The rider of a toy horse is held up by his limbs. This right leg joins his hip to the horse's back, and doesn't move. Datum: the hip's axis, x forward, y up; z runs outward from the horse's middle plane (mm).

- Hip: a ribbed socket for a 6.0 peg at (0, 0). Its face is at z 6.5, its ribs are 3 deep. Behind and above, the face is flat only to about 3.6 from the axis; its edge is rounded.
- Foot: an arched opening, 3.2 wide, in a wall between z 7.4 and 8.9. The arch is centred on (1.3, −26.4).
- That wall's outer face and the horse's back, at y −28.2, limit the leg inward and below. Outward there is room to z 16.
- Pushed on by a child's hand, without glue; must hold in falls of 0.7 m.
- It should look like a bent riding leg, in white.
- 30,000 a year.

The leg has to bridge two faces at different depths: the hip at z 6.5 and the wall at 8.9. I mould it in white ABS as a flat plate, 1.9 mm thick, whose inner face lies at z 9.1, 0.2 mm clear of the wall.

At the hip a 10 mm boss fills the step back to z 6.5 and gives a seat against tilting, only about 0.5 mm wide behind and above the socket, and broader ahead. The 6.0 mm peg goes on from there for 2.9 mm, so that it never bottoms before the boss seats. It is cored from outside to 4.2 mm, narrowing inward, which leaves walls of 1.0 mm in the peg. The boss round the core is still about 3 mm thick, against 1.9 mm in the plate, so a slight sink mark can show outside at the hip.

The foot carries a 2.8 mm peg, 1.5 mm long. It sits in the 3.2 mm arch with play, so it finds its way in when the hip is pressed home and stops the leg from swinging.

The knee bends forward to about x 14, and the sole ends 0.3 mm above the horse's back. The mould parts at the inner face.

CAD program (CadQuery, mm):

```python
"""Jockey leg right. The origin is on the hip's axis, in the plate's inner face: z = 0 here lies 9.1 out from the horse's middle plane."""

import math
import cadquery as cq

DRAFT = 1.0
LAND = 3.0  # the ribs grip over this length; three of them take about 35 N to push home
END_PLAY = 0.1
LEAD_IN = 0.3
CASE_TOP = 11.5
DECK = 3.0
DECK_Z = CASE_TOP + DECK
STIRRUP_X, STIRRUP_Z, STIRRUP_D = 53.0, 1.8, 2.8
HIP_X, HIP_Z = 51.7, 42.7
TORSO_HALF = 6.5
LIMB_Y = 9.1
LIMB = 1.9
LIMB_RIM = 0.4
HIP_PEG = 6.0
HIP_CORE = 4.2


def polar(r, degrees, about=(0, 0)):
    return (about[0] + r * math.cos(math.radians(degrees)), about[1] + r * math.sin(math.radians(degrees)))


def bearing(a, b):
    return math.degrees(math.atan2(b[1] - a[1], b[0] - a[0]))


def wrap(*circles):
    """An outline that runs anticlockwise round circles (x, y, radius); a negative radius is a hollow, 0 a corner."""
    pairs = list(zip(circles, circles[1:] + circles[:1]))
    ways = [bearing(a, b) - 90 - math.degrees(math.asin((b[2] - a[2]) / math.dist(a[:2], b[:2]))) for a, b in pairs]
    outline = cq.Workplane("XY").moveTo(*polar(circles[0][2], ways[-1], circles[0]))
    for k, (a, b) in enumerate(pairs):
        turn = (ways[k] - ways[k - 1]) % 360 - (360 if a[2] < 0 else 0)
        if a[2]:
            outline = outline.threePointArc(polar(a[2], ways[k - 1] + turn / 2, a), polar(a[2], ways[k], a))
        outline = outline.lineTo(*polar(b[2], ways[k], b))
    return outline.close()


def stub(at, d, start, end, draft=0.0, lead=0.0):
    """A round boss, or the tool for a hole: d across at start, narrowing by the draft, with a lead-in at its end."""
    r = d / 2 - abs(end - start) * math.tan(math.radians(draft))
    way = math.copysign(1, end - start)
    tip = [(r, end - way * lead), (r - lead, end)] if lead else [(r, end)]
    return (
        cq.Workplane("XZ")
        .polyline([(0, start), (d / 2, start), *tip, (0, end)])
        .close()
        .revolve(360, (0, 0), (0, 1))
        .translate((*at, 0))
    )


def mouth(at, d, face, way):
    """The lead-in of a hole that goes up (way 1) or down from that face."""
    return stub(at, d + 2 * LEAD_IN, face, face + way * LEAD_IN, 45)


def cored_peg(body, at, boss_d, seat, d, core, rim_d):
    """Adds a limb's boss, its hollow peg, and the raised rim outside. The boss seats at seat, counted out from the horse's middle plane."""
    z, long = seat - LIMB_Y, LAND - END_PLAY
    return (
        body.union(stub(at, rim_d, LIMB, LIMB + LIMB_RIM, lead=0.3))
        .union(stub(at, boss_d, 0, z, DRAFT))
        .union(stub(at, d, z, z - long, lead=LEAD_IN))
        .cut(stub(at, core, LIMB + 1, z - long + 1, DRAFT))
        .cut(mouth(at, core - 0.1, LIMB + LIMB_RIM, -1))
    )


leg = (
    wrap((0, 0, 5.2), (3.5, -14, -0.8), (-3.3, -26.8, 1.1), (3.6, -27.1, 0.8), (11, -13, 3))
    .extrude(LIMB)
    .faces(">Z")
    .edges()
    .fillet(0.5)
)
leg = cored_peg(leg, (0, 0), 10, TORSO_HALF, HIP_PEG, HIP_CORE, 8)
leg = leg.union(stub((STIRRUP_X - HIP_X, DECK_Z + STIRRUP_Z - HIP_Z), STIRRUP_D, 0, -1.5, lead=LEAD_IN))  # goes into the arched opening in the wall

result = leg
```
